Where an aileron is hinged to a drone's wing, the two wing skins simply end, and would flap. Something has to close the wing there and hold both edges at their distance.

- The hinge line is straight and 503 mm long. Measure along it from its inner end, and forward from it.
- Skins: 1 mm ABS, ending 0.6 mm ahead of the hinge line.
- Free height between their inner faces, close to the edge: about 11.8 mm at the inner end, falling evenly to about 9.4 mm at the outer end.
- A rib's tail ends 3.05 mm ahead of the hinge line, 260 mm along.
- Load: up to 7 N of air load from the aileron, spread along the hinge, up or down, reversing in gusts.
- It is bonded in while the wing lies open in its lower skin.
- Two wings to an aircraft, 300 pieces a year. Weight counts.

Between the skins' edge at 0.6 mm and the rib's tail at 3.05 mm there is room for one thin upright web. I take 2 mm plywood, standing from 0.8 to 2.8 mm ahead of the hinge line. It clears the rib by about 0.25 mm.

Plywood suits the job: it is light, stiff on edge and glues well to the skins through its 2 mm edges. A laser cuts the long taper straight from the sheet, with no tool.

The web is 499 mm long, so it stops short of both ends of the hinge. Its height falls from about 11.5 mm to about 9 mm, which leaves 0.15 mm for glue at each skin along the web's rear face. The height is taken at the web's rear face, where the wing is thinnest, so a square-cut edge never pushes the skins apart. Toward the front face the gap opens to about 0.5 mm under the upper skin and 0.24 mm over the lower one, so the glue must fill gaps: thickened epoxy, not a thin one.

Seven newtons over half a metre is a light load. The web therefore has no holes to save weight and no thicker spots, only four straight edges.

The part in build123d (millimetres):

```python
"""Wing hinge spar, drawn flat.

x runs along the hinge line from its inner end, y up from the wing's chord plane, and z forward from the middle of the web's thickness, which lies 1.8 mm ahead of the hinge line."""

import math
from bisect import bisect
from functools import cache
from typing import NamedTuple
from build123d import *

SKIN_BOND = 0.15  # glue line under a formed skin
WING_SKIN = 1
RIB = 2
FOIL_STATIONS = (0, 1.25, 5, 10, 20, 30, 40, 50, 60, 70, 80, 90, 100)  # per cent of the chord
EDGE = 0.7  # half the trailing edge's thickness


class Panel(NamedTuple):
    """A tapered flying surface: x from its root, y from the root's leading edge, z from its chord plane."""

    length: float
    root_chord: float
    end_chord: float
    sweep: float  # the leading edge's set-back at the end
    upper: tuple  # ordinates, per cent of the chord
    lower: tuple
    skin: float
    flap: float  # the control surface runs from here to the end
    hinge: float  # share of the chord
    throw: float  # degrees each way
    horn: float  # along the hinge, from the control surface's inner end
    reach: float  # from the hinge forward to the servo's axis
    tip: tuple  # rows: x, leading edge, chord, rise, roll


WING = Panel(
    1023, 268, 183, 58,
    (0, 2.2, 4.6, 6.5, 8.5, 9.3, 9.3, 8.6, 7.3, 5.55, 3.7, 1.85, 0),
    (0, 1.5, 2.6, 3.2, 3.4, 3.2, 2.82, 2.35, 1.88, 1.41, 0.94, 0.47, 0),
    WING_SKIN, 520, 0.76, 20, 100, 50,
    ((1050, 62, 178, 1, 4), (1076, 73, 167, 6, 11), (1099, 94, 145, 13, 22), (1117, 123, 116, 22, 31), (1131, 161, 78, 32, 38), (1139, 199, 40, 39, 42), (1143, 228, 11, 43, 44)),
)
HINGE_GAP = 0.6


def spot(place, x=0, y=0, z=0):
    """A point given in a place's own frame, as the frame round it sees it."""
    return (place * Pos(x, y, z)).position


def through(knots, rows, t):
    """The row at t on smooth curves through the given rows."""

    def slope(i, j):
        a, b = max(i - 1, 0), min(i, len(knots) - 2)
        ha, hb = knots[a + 1] - knots[a], knots[b + 1] - knots[b]
        before, after = (rows[a + 1][j] - rows[a][j]) / ha, (rows[b + 1][j] - rows[b][j]) / hb
        return (before * hb + after * ha) / (ha + hb) if before and after else 0

    k = min(max(bisect(knots, t) - 1, 0), len(knots) - 2)
    h = knots[k + 1] - knots[k]
    s = (t - knots[k]) / h
    return [
        (1 + 2 * s) * (1 - s) ** 2 * a + s * (1 - s) ** 2 * h * slope(k, j) + s * s * (3 - 2 * s) * b + s * s * (s - 1) * h * slope(k + 1, j)
        for j, (a, b) in enumerate(zip(rows[k], rows[k + 1]))
    ]


def planform(panel, x):
    """Leading edge and chord at x."""
    share = x / panel.length
    return panel.sweep * share, panel.root_chord + (panel.end_chord - panel.root_chord) * share


def ordinate(panel, chord, share, side):
    table = panel.upper if side > 0 else panel.lower
    per_cent = through([math.sqrt(s / 100) for s in FOIL_STATIONS], [(v,) for v in table], math.sqrt(share))[0]
    return side * (per_cent * chord / 100 + EDGE * share)


def surface(panel, x, y, side):
    """The point of the upper (1) or lower (-1) surface at x, y."""
    lead, chord = planform(panel, x)
    return Vector(x, y, ordinate(panel, chord, (y - lead) / chord, side))


def at_share(panel, x, share, side=1):
    lead, chord = planform(panel, x)
    return surface(panel, x, lead + chord * share, side)


@cache
def flap_place(panel):
    """A control surface's frame on its panel: x along the hinge, z = 0 its upper face."""
    start, end = (at_share(panel, x, panel.hinge) for x in (panel.flap, panel.length))
    return Location(Plane(start, end - start, (end - start).cross(at_share(panel, panel.flap, 1) - start)))


def in_flap(panel, x, share, side=1):
    return spot(flap_place(panel).inverse(), *at_share(panel, x, share, side))


def hinge_length(panel):
    return in_flap(panel, panel.length, panel.hinge).X


def hinge_spar_place(panel):
    """The upright web ahead of the hinge: x along it, y up."""
    start, end = (Vector(x, at_share(panel, x, panel.hinge).Y) for x in (panel.flap, panel.length))
    return Location(Plane(start, end - start, (end - start).cross(Vector(0, 0, 1)))) * Pos(0, 0, HINGE_GAP + 0.2 + RIB / 2)


panel = WING

place = hinge_spar_place(panel)
ends = (3, hinge_length(panel) - 1)
edge = lambda side: [(s, surface(panel, *tuple(spot(place, s, 0, -RIB / 2))[:2], side).Z - side * (panel.skin + SKIN_BOND)) for s in ends]
with BuildPart() as web:
    with BuildSketch():
        Polygon(*edge(-1), *edge(1)[::-1], align=None)
    extrude(amount=RIB / 2, both=True)

result = web.part
```
